A teaching robot's computer sits right behind the body's rear opening, and this panel closes that opening round its sockets. The opening is 164 mm wide, from z 29 to 124 above the floor, with 14 mm corners; inserts for M3 screws lie behind it at y ±73, z 46 and 108. With y to the left as seen from outside, the sockets are: VGA at (-11, 62), 30 x 8 over its screws; network at (-50, 94), 12 x 10; twin USB at (-53, 65), (22, 65) and (44, 65), 13 x 14 each; an 8 mm power key at (0, 81); and a 3.6 mm audio jack at (-40, 81). The computer's face touches the panel's back; the VGA socket stands 6 mm out from that face and the key 3 mm, and its other sockets are flush with it. The arm's supply socket, 12.4 mm square, snaps into the panel itself at (73, 66), and its clips grip 2 mm sheet. Pupils plug and unplug daily. 100 a year.

Everything here is an outline in one plane, so the panel is a single laser-cut blank with no bends. The supply socket's clips fix the thickness at 2 mm. I choose 5052 sheet, anodised black, because plugs will scrape it every day.

The blank is 0.3 mm smaller than the opening all round. Four 3.4 mm holes take the M3 screws.

The computer's own sockets carry their plugs' forces, so their openings only have to clear them: 17 x 18 mm for each twin USB, 17 x 13.5 for the network and 32 x 13 for VGA with its two screws. The key gets a 9 mm hole and the audio jack 11.

The audio hole has to let the plug's grip through. The jack lies behind 2 mm of panel, and a common plug's grip is 8 to 10 mm thick, so in a 6.5 mm hole it would stop on the panel and the plug would stay 2 mm short of home. Beside the 11 mm hole, a network opening centred on its socket would leave only 0.5 mm of sheet, so I set that opening's lower edge 1.5 mm higher, at z 88. That leaves 1.9 mm of sheet between the two, and the network socket still clears its opening by 1 mm below.

Only the supply socket pulls on the panel. Its 12.6 mm square hole lies 20 mm above a screw, so the pull has a short way to go. It leaves 2.4 mm of sheet to the panel's edge.

The model, in build123d:

```python
"""End panel, drawn flat: X is the brief's y, Y is its z above the floor, and the face at Z = 0 looks outward."""

from build123d import *

def grid(xs, ys):
    return [(x, y) for x in xs for y in ys]


CLEAR = {2: 2.4, 3: 3.4, 4: 4.5, 5: 5.5}
GAP = 0.3
WINDOW_LOW = 29
WINDOW_HIGH = 124
WINDOW_R = 14
END_WINDOW_HALF = 82
PANEL_SCREWS = grid((-73, 73), (46, 108))
VGA, ETHERNET, REAR_USB = (-11, 62), (-50, 94), [(-53, 65), (22, 65), (44, 65)]  # (y, z)
ARM_SOCKET, ARM_SOCKET_HALF, POWER_KEY, AUDIO = (73, 66), 6.2, (0, 81), (-40, 81)
SHEET = 2
CUT = Mode.SUBTRACT


def rounds(d, start, end, at=((0, 0),), mode=Mode.ADD, on=Plane.XY):
    with Locations(*[on.location * Pos(*p, (start + end) / 2) for p in at]):
        Cylinder(d / 2, abs(end - start), mode=mode)


def holes(d, start, end, at=((0, 0),), on=Plane.XY):
    rounds(d, start, end, at, CUT, on)


def prism(sketch, start, end, mode=Mode.ADD, on=Plane.XY, taper=0):
    extrude(on.offset(start) * sketch, end - start, dir=on.z_dir, taper=taper, mode=mode)


def outline(points, r=0):
    """A polygon with corners of radius r; a point's third number is its own radius."""
    turn = sum(a[0] * b[1] - a[1] * b[0] for a, b in zip(points, [*points[1:], points[0]]))
    with BuildSketch() as s:
        Polygon(*[p[:2] for p in (points if turn > 0 else points[::-1])], align=None)
        for p in points:
            if radius := p[2] if len(p) > 2 else r:
                fillet(s.vertices().sort_by_distance((*p[:2], 0))[0], radius)
    return s.sketch


def pane(x0, x1, y0, y1, r=0):
    return outline([(x0, y0), (x1, y0), (x1, y1), (x0, y1)], r)


def square(side, r=0):
    return pane(-side / 2, side / 2, -side / 2, side / 2, r)


def end_window(inset=0):
    return pane(inset - END_WINDOW_HALF, END_WINDOW_HALF - inset, WINDOW_LOW + inset, WINDOW_HIGH - inset, WINDOW_R - inset)


with BuildPart() as p:
    prism(end_window(GAP), 0, SHEET)
    holes(CLEAR[3], 0, SHEET, PANEL_SCREWS)
    holes(9, 0, SHEET, [POWER_KEY])
    holes(11, 0, SHEET, [AUDIO])  # the plug's grip passes through
    prism(Pos(*ARM_SOCKET) * square(2 * ARM_SOCKET_HALF + 0.2), 0, SHEET, CUT)  # Mini-Fit panel socket
    for (y, z), wide, high in [(VGA, 32, 13), ((ETHERNET[0], ETHERNET[1] + 0.75), 17, 13.5), *((at, 17, 18) for at in REAR_USB)]:  # DE-15, RJ45 (raised off the audio hole) and twin USB-A sockets
        prism(pane(y - wide / 2, y + wide / 2, z - high / 2, z + high / 2, 1), 0, SHEET, CUT)

result = p.part
```
